A hand-pose reader follows each finger with two hinged bars. This is the one nearer the hand; it turns an angle sensor.

- Datum: the sensor's axis, at the face of its shaft collar. From there an 18-tooth, 6 mm splined shaft runs on for 7.5 mm. The hub slides on to it, and a drop of low-strength locker for plastics takes up the play.
- The bar's hub turns between that collar and a cheek 4.6 mm away. Behind the axis there is 6.9 mm of room.
- The elbow axis is parallel, 49 mm away. The next bar's flat face lies 0.2 mm outside the collar's plane, on the sensor's side.
- That bar holds a steel pin with a 3.16 mm journal. Its 4.2 mm head, 0.7 mm thick, has its underside 3.8 mm from that flat face. The joint turns freely, with the head sunk.
- Load: 5 N sideways at the far end of the next bar, up to 48 mm beyond the elbow.
- Dry indoor use, 80 pieces a year.

The piece needs a torque-tight hub, a free pivot and a light beam between them. In PLA, printed flat, the beam's length lies along the layers. The hub is broached and the pivot reamed.

The beam is 4.2 mm along the pivots and 5.2 mm square to them, with 0.5 mm corner radii. That leaves 0.4 mm to the cheek. With both bars in line, 5 N acts 92 mm from the hub's edge: 460/14.9 = 31 MPa. Printed PLA should carry about 45 along its layers. A beam 4.2 mm square with 1.3 mm corner radii would bear 460/10.0 = 46 MPa, 1 MPa over, with nothing in hand. The bar must still be tested.

The hub is 10.4 mm across, which leaves about 2.2 mm round the spline and clears the room behind.

The elbow boss is 6.6 mm across and 4.4 mm long. A sink 0.9 mm deep takes the pin's head and leaves a 3.5 mm running length in a 3.2 mm hole. The side push puts 6 × 240/(3.2 × 3.3²) = 41 MPa on it, which PLA bears in compression.

CAD program (FreeCAD, mm):

```python
"""First bar.

Origin on the sensor's axis, in the middle of the bar's thickness: the collar's face is at x = -2.1.
x runs along the axis, away from the sensor; y runs along the bar to the elbow.
"""

import math
import FreeCAD as App
import Part
from FreeCAD import Vector

LEAD_IN = 0.3  # at the mouth of the hub's bore
SHAFT_D, SHAFT_ROOT_D, SHAFT_L, SHAFT_TEETH = 6.0, 5.4, 10.0, 18
COLLAR_Z = 2.5
SPLINE_PLAY = 0.04  # a side: each hub is broached to the 18-tooth 6 mm knob spline and slides on without force
HUB_H = SHAFT_L - COLLAR_Z
BAR, BAR_DEPTH, BAR_R, BAR_HUB_D = 4.2, 5.2, 0.5, 10.4  # the beam is BAR along the pivots and BAR_DEPTH square to them
BOSS_D = 6.6
FREE_BOSS = 4.4
SINK_RIM_R = 0.7
FIRST_L = 49.0
PIVOT_HOLE, SINK_D, SINK_DEPTH = 3.2, 4.5, 0.9
PIVOT_LEAD = 0.2

X = Vector(1, 0, 0)


def spline_corners(play=0.0):
    """The knob spline: teeth with 45 degree flanks and narrow lands."""
    tooth = ((SHAFT_D, -0.1), (SHAFT_D, 0.1), (SHAFT_ROOT_D, 0.4), (SHAFT_ROOT_D, 0.6))
    corners = []
    for k in range(SHAFT_TEETH):
        for d, share in tooth:
            r, angle = d / 2 + play, (k + share) * math.tau / SHAFT_TEETH
            corners.append(Vector(r * math.cos(angle), r * math.sin(angle), COLLAR_Z))
    return corners


def splined_bore(shaft):
    """The bore of a hub that seats on the collar of the shaft placed so, with its lead-in."""
    corners = spline_corners(SPLINE_PLAY)
    profile = Part.Face(Part.makePolygon(corners + corners[:1]))
    bore = profile.extrude(Vector(0, 0, HUB_H))
    lead_in = Part.makeCone(SHAFT_D / 2 + LEAD_IN / 2, SHAFT_ROOT_D / 2 - LEAD_IN / 2, 2 * LEAD_IN, Vector(0, 0, COLLAR_Z))
    return bore.fuse(lead_in).transformed(shaft.toMatrix())


def pivot_boss(flat, y):
    """A pivot boss at y, which runs from its flat face toward +x."""
    boss = Part.makeCylinder(BOSS_D / 2, FREE_BOSS, Vector(flat, y, 0), X)
    rim = [e for e in boss.Edges if abs(e.CenterOfMass.x - flat - FREE_BOSS) < 1e-4]
    return boss.makeFillet(SINK_RIM_R, rim)


def pivot_hole(flat, y):
    """That boss's hole: the running hole with a sink for the pin's head."""
    r, floor = PIVOT_HOLE / 2, FREE_BOSS - SINK_DEPTH
    hole = Part.makeCylinder(r, floor - PIVOT_LEAD, Vector(flat, y, 0), X)
    lead = Part.makeCone(r, r + PIVOT_LEAD, PIVOT_LEAD, Vector(flat + floor - PIVOT_LEAD, y, 0), X)
    sink = Part.makeCylinder(SINK_D / 2, SINK_DEPTH, Vector(flat + floor, y, 0), X)
    return hole.multiFuse([lead, sink])


BAR_SHAFT = App.Placement(Vector(-BAR / 2 - COLLAR_Z, 0, 0), App.Rotation(Vector(0, 1, 0), 90))
flat = -BAR / 2

beam = Part.makeBox(BAR, FIRST_L, BAR_DEPTH, Vector(-BAR / 2, 0, -BAR_DEPTH / 2))
beam = beam.makeFillet(BAR_R, [e for e in beam.Edges if abs(e.Length - FIRST_L) < 1e-4])
hub = Part.makeCylinder(BAR_HUB_D / 2, BAR, Vector(-BAR / 2, 0, 0), X)

bar = beam.multiFuse([hub, pivot_boss(flat, FIRST_L)]).removeSplitter()
bar = bar.cut(splined_bore(BAR_SHAFT))
bar = bar.cut(pivot_hole(flat, FIRST_L))

result = bar.removeSplitter()
Part.show(result)
```
